- Joins a router spindle's release cylinder and motor housing; holds the rear bearing cup and sensors. 300 a year.
- Datum: rear face, shaft axis; x toward the slide, z up, angles from x.
- Cup, steel: Ø84.06 from y 57 to 106, flange Ø85.5 behind.
- Housing, y 62: section 168×172 plus a mounting face 1 proud at x 85, which alone bears on the slide; bore Ø126, M6 on a 146 square, pin Ø5 at x 75.
- Cylinder, y 0: M5 screws on Ø150 at 25, 69, 133, 160, 200, 241, 291, 340°; pins at x 75, z −75. It pulls back with 7.35 kN.
- Passages: water x −60.7, z ±44.1; air x −75; motor leads x 57.5, z 55.6; encoder cable x −36, z 72; thermistor leads, from the housing into the well, x 15, above z 74.
- Sensor seats at z 52: M4 at x ±15, y 27.75 and x ±12, y 48.
- Flush cover, x −54 to 39, from y 14; 3.5 with gasket; M3 at x −49.5, 34.5, y 21.5, 50.5.
- Wood dust, IP55.

The rear bearings must line up with the housing, so the cup bore and the Ø125.99 spigot are cut in one setting. The block is milled from aluminium 6061-T6 and anodised, but its threads and joint faces are kept bare: the 520 V motor's housing is earthed through this block and its screws.

The cup bore is Ø84, which grips the steel cup by 0.06 mm. Aluminium outgrows steel there by about 0.001 mm per kelvin, so at nominal size the fit lasts for some 60 K of warming. A Ø96 boss with a 6 mm wall carries the bore on to y 106, well past the spigot. Behind the cup the bore opens to Ø86, so the cup's flange can pass.

The cylinder's pull is 7.35 / 8 = 0.92 kN on each M5 thread, and 7.35 / 4 = 1.84 kN on each M6 screw to the housing. The M6 heads sink 7 mm, so the cylinder seats flat.

A well, 72 × 40 mm, is milled from the top down to the sensor seats. A 16 mm wide window in its floor lets the sensors reach the turning parts. A slot in the rear face joins the well to the lead way.

CAD program (CadQuery, mm):

```python
"""Bearing block."""

import cadquery as cq
from math import cos, radians, sin

PITCH = {3: 0.5, 4: 0.7, 5: 0.8}


def tapped(d, depth):
    """Sizes of a tapped hole for cboreHole: core diameter, thread diameter, thread depth, core depth."""
    return round(d - PITCH[d], 1), d, depth, depth + 3 * PITCH[d]


def polar(r, *angles):
    return [(r * cos(radians(a)), r * sin(radians(a))) for a in angles]


def square(side, x=0, z=0):
    return [(x + i * side / 2, z + k * side / 2) for i in (-1, 1) for k in (-1, 1)]


WIDTH, HEIGHT, CORNER = 168, 172, 8
SIDE, TOP = WIDTH / 2, HEIGHT / 2
SECTION = [(SIDE, -TOP), (SIDE, TOP), (CORNER - SIDE, TOP), (-SIDE, TOP - CORNER), (-SIDE, CORNER - TOP), (CORNER - SIDE, -TOP)]
PLATE_L, CYLINDER_L, BLOCK_L = 18, 58, 62
CYLINDER_Y = PLATE_L
BLOCK_Y = CYLINDER_Y + CYLINDER_L
SPIGOT_L, SPIGOT_PLAY = 6, 0.01  # each spigot is finished to the measured bore of its housing
SERVICE_R = 75  # tie screws and passages lie on one circle
TIES = polar(SERVICE_R, 69, 133, 160, 200, 241, 291, 340, 25)
WATER_OUT, SEAL_AIR, WATER_IN = polar(SERVICE_R, 144, 180, 216)
PASSAGES, PASSAGE_D, PASSAGE_SEAT = [WATER_OUT, SEAL_AIR, WATER_IN], 6, (10, 1.2)
DOWELS = polar(SERVICE_R, 0, 270)  # a diamond pin and a round one; at the housing the spigot stands for the round one
BLOCK_SCREWS = square(146)
LEAD_ANGLE, LEAD_R, LEAD_D = 44, 80, 22  # way of the motor leads
LEAD_WAY = polar(LEAD_R, LEAD_ANGLE)
M23_AT = (-36, 72)
STROKE, ROD_GAP = 9, 1
ROD_TIP = 96
COVER_X, COVER_W, COVER_Y, COVER_T = -7.5, 93, 90, 2.5
COVER_SCREWS = [(COVER_X + side * 42, COVER_Y + y - BLOCK_Y) for y in (7.5, 36.5) for side in (-1, 1)]
RECESS_DEPTH = COVER_T + 1
COVER_Z = TOP - RECESS_DEPTH
SHAFT_Y = 110
REAR_BEARING = (35, 62, 14)  # ISO 15 size 7007, greased for life: dm x n is 1.46 million
REAR_SHOULDER = 48
HOUSING_NECK = 126
DUCT_X, DUCT_W, DUCT_Z = 15, 10, 74  # way of the thermistor leads
CARRIER_SEAT = 2 * REAR_BEARING[2]
CARRIER_L = 44
FLOAT = 2
BOSS_D = 96
ROOM_D = 86
CARRIER_Y = SHAFT_Y + REAR_SHOULDER - CARRIER_SEAT
LIP_Y = CARRIER_L + FLOAT
LIP_T = 6
CUP_D = 84
CUP_FLANGE_T = 3
CUP_L = LIP_Y + LIP_T
BOSS_END = CARRIER_Y + CUP_L - BLOCK_Y
WHEEL_FACE = 6
WHEEL_L = 9
WHEEL_Y = CARRIER_Y - WHEEL_L
CLAMPED = 2.5  # with a tool clamped, the sensors' target stands so far forward of its place without a tool
COLLAR_Y = ROD_TIP + ROD_GAP
TARGET_T = 2
WELL_X, WELL_Y, WELL_Z = (-45, 27), (94, 134), 52
TOOL_SENSORS = [(side * 4, COLLAR_Y + TARGET_T / 2 + draw) for side, draw in [(-1, CLAMPED), (1, STROKE)]]  # clamped and released; both are off without a tool, or with one that is not home
MOUNT_Y = sum(y for _, y in TOOL_SENSORS) / 2
ENCODER_Y = WHEEL_Y + WHEEL_FACE / 2
MOUNT_SCREW_X = 15
ENCODER_SCREW_X = 12
SENSOR_SCREWS = [(side * x, y - BLOCK_Y) for x, y in [(MOUNT_SCREW_X, MOUNT_Y), (ENCODER_SCREW_X, ENCODER_Y)] for side in (-1, 1)]
WINDOW_W, WINDOW_Z = 16, 41  # for the sensors, and for a key to reach the lock nut's balancing screws
LEAD_SLOT, LEAD_SLOT_R, LEAD_SLOT_Y = 18, 58, 44
LINK_Z, LINK_W, LINK_DEPTH = 58, 11, 26  # joins the well to the lead way
BLOCK_OUT = [(HOUSING_NECK - SPIGOT_PLAY, BLOCK_L), (HOUSING_NECK - SPIGOT_PLAY, BLOCK_L + SPIGOT_L - 1), (HOUSING_NECK - 2, BLOCK_L + SPIGOT_L), (BOSS_D, BLOCK_L + SPIGOT_L), (BOSS_D, BOSS_END)]
CUP_STEP = CARRIER_Y + CUP_FLANGE_T - BLOCK_Y
BLOCK_BORE = [(ROOM_D, 0), (ROOM_D, CUP_STEP), (CUP_D, CUP_STEP), (CUP_D, BOSS_END)]


def turn(outside):
    """A solid turned about the Y axis, from diameters and places along the axis."""
    section = [(0, outside[0][1])] + [(d / 2, y) for d, y in outside] + [(0, outside[-1][1])]
    return cq.Workplane("XY").polyline(section).close().revolve(360, (0, 0, 0), (0, 1, 0))


def panel(x, y, w, length, radius, depth):
    """A pocket with rounded corners, sunk from the top; it starts at `y`."""
    return (
        cq.Workplane("XY", origin=(x, y + length / 2, TOP))
        .rect(w, length)
        .extrude(-depth)
        .edges("|Z")
        .fillet(radius)
    )


# The recess runs out of the block's front face
recess_y = COVER_Y - 0.25 - BLOCK_Y
cover_recess = panel(COVER_X, recess_y, COVER_W + 0.5, BLOCK_L + 8 - recess_y, 3.25, RECESS_DEPTH)
well = panel(sum(WELL_X) / 2, WELL_Y[0] - BLOCK_Y, WELL_X[1] - WELL_X[0], WELL_Y[1] - WELL_Y[0], 6.5, TOP - WELL_Z)
window = panel(0, WELL_Y[0] + 1 - BLOCK_Y, WINDOW_W, CARRIER_Y - WELL_Y[0] - 1, 6.5, TOP - WINDOW_Z)

duct_start, duct_end = WELL_Y[1] - DUCT_W / 2 - BLOCK_Y, BLOCK_L + 1
duct = (
    cq.Workplane("XY", origin=(DUCT_X, (duct_start + duct_end) / 2, TOP))
    .slot2D(duct_end - duct_start + DUCT_W, DUCT_W, 90)
    .extrude(DUCT_Z - TOP)
)

link_start, link_end = WELL_X[1] - 10, LEAD_WAY[0][0]
link = (
    cq.Workplane("XZ", origin=((link_start + link_end) / 2, 0, LINK_Z))
    .slot2D(link_end - link_start + LINK_W, LINK_W)
    .extrude(-LINK_DEPTH)
)

lead_slot = (
    cq.Workplane("XZ", origin=(0, LEAD_SLOT_Y, 0))
    .pushPoints(polar((LEAD_SLOT_R + LEAD_R) / 2, LEAD_ANGLE))
    .slot2D(LEAD_R - LEAD_SLOT_R + LEAD_SLOT, LEAD_SLOT, LEAD_ANGLE)
    .extrude(-BOSS_END)
)

piece = (
    cq.Workplane("XZ")
    .polyline(SECTION)
    .close()
    .extrude(-BLOCK_L)
    .union(turn(BLOCK_OUT))
    .cut(turn(BLOCK_BORE))
    .cut(cover_recess)
    .cut(well)
    .cut(window)
    .cut(duct)
    .cut(link)
    .cut(lead_slot)
)

# Holes from the rear: tie screws, block screws, passages, encoder cable way, lead way, dowels
rear = cq.Workplane("XZ")
piece = (
    piece
    .copyWorkplane(rear).pushPoints(TIES).cboreHole(*tapped(5, 11.5))
    .copyWorkplane(rear).pushPoints(BLOCK_SCREWS).cboreHole(6.6, 11, 7, BLOCK_L)
    .copyWorkplane(rear).pushPoints(PASSAGES).cboreHole(PASSAGE_D, *PASSAGE_SEAT, BLOCK_L)
    .copyWorkplane(rear).pushPoints([M23_AT]).hole(16, 28)
    .copyWorkplane(rear).pushPoints(LEAD_WAY).hole(LEAD_D, BLOCK_L)
    .copyWorkplane(rear).pushPoints(DOWELS).hole(5, 6.5)
)

# Front dowel, cover screws, sensor screws
front = cq.Workplane("ZX", origin=(0, BLOCK_L, 0))
cover_seat = cq.Workplane("XY", origin=(0, 0, COVER_Z))
well_floor = cq.Workplane("XY", origin=(0, 0, WELL_Z))
piece = (
    piece
    .copyWorkplane(front).pushPoints([(z, x) for x, z in DOWELS[:1]]).hole(5, 6.5)
    .copyWorkplane(cover_seat).pushPoints(COVER_SCREWS).cboreHole(*tapped(3, 8))
    .copyWorkplane(well_floor).pushPoints(SENSOR_SCREWS).cboreHole(*tapped(4, 7))
)

result = piece
```
